Inside the rubber seat of a 4 inch butterfly valve sits a hard ring that keeps the rubber, which is cured onto it, to its diameter and width. The seat is moulded with a 101 mm bore and a width of 54 mm, which become 101.6 mm and 53.4 mm as the rubber shrinks by 6% in thickness. Rubber bands at both ends grip a 134 mm body bore that the ring itself must not touch; two 20 mm stems pass through it on one diameter, and four 6 mm screw tips, at 45° to the stems, reach in to 62 mm from the centre to key it. When one pipe is off, the seat is pushed endways against those tips with up to 3 kN on each, at up to 120 °C but out of the liquid. We need 3,000 a year.

Phenolic, compression moulded, stands the curing of the rubber and comes out of the mould nearly finished.

The outside is 133 mm, 0.5 mm clear of the body all round. From 16 mm off the middle plane it steps down to 128 mm, which makes room for the rubber bands. At 44 mm wide it leaves 5 mm of rubber on each face, and its 111 mm bore leaves 5 mm under the disc's rim, both as moulded and 4.7 mm once shrunk. The bore opens to 112 mm at the ends, to release from the mould.

The stem holes are 21.5 mm, so the stems never bear on the ring. The four pockets are 6.8 mm wide, 0.4 mm of play a side, and end 1 mm beyond the screw tips, so the screws can't push the ring off centre. Behind them 5.5 mm of wall remains. They are drilled after the rubber is on, located from the stem holes.

Each tip presses with up to 3 kN on 6 × 4.5 mm, or about 110 MPa. It may bed in slightly, which needs a test.

CAD program (FreeCAD, mm):

```python
"""Backing ring. The hard core of the seat"""

import FreeCAD as App
import Part
from FreeCAD import Vector

SET_ANGLES = (225, 315, 45, 135)
SET_L = 16
SET_SHOULDER_R = 78
BACK_BORE, BACK_MOUTH, BACK_D, BACK_W, BACK_HOLE = 111, 112, 133, 44, 21.5
BAND_D = 128
BAND_Z = 16
SET_POCKET_D, SET_TIP_GAP = 6.8, 1
SET_FLOOR_R = SET_SHOULDER_R - SET_L - SET_TIP_GAP

holes = True
pockets = True

profile = Part.makePolygon([
    Vector(BACK_BORE / 2, 0, 0),
    Vector(BACK_MOUTH / 2, 0, -BACK_W / 2),
    Vector(BAND_D / 2, 0, -BACK_W / 2),
    Vector(BAND_D / 2, 0, -BAND_Z),
    Vector(BACK_D / 2, 0, -BAND_Z),
    Vector(BACK_D / 2, 0, BAND_Z),
    Vector(BAND_D / 2, 0, BAND_Z),
    Vector(BAND_D / 2, 0, BACK_W / 2),
    Vector(BACK_MOUTH / 2, 0, BACK_W / 2),
    Vector(BACK_BORE / 2, 0, 0),
])
ring = Part.Face(profile).revolve(Vector(0, 0, 0), Vector(0, 0, 1), 360)

if holes:
    ring = ring.cut(
        Part.makeCylinder(BACK_HOLE / 2, 2 * BACK_D, Vector(0, -BACK_D, 0), Vector(0, 1, 0))
    )

if pockets:
    pocket = Part.makeCylinder(
        SET_POCKET_D / 2,
        SET_SHOULDER_R - SET_FLOOR_R,
        Vector(SET_FLOOR_R, 0, 0),
        Vector(1, 0, 0),
    )
    for a in SET_ANGLES:
        ring = ring.cut(pocket.rotated(Vector(0, 0, 0), Vector(0, 0, 1), a))

result = ring
Part.show(result)
```
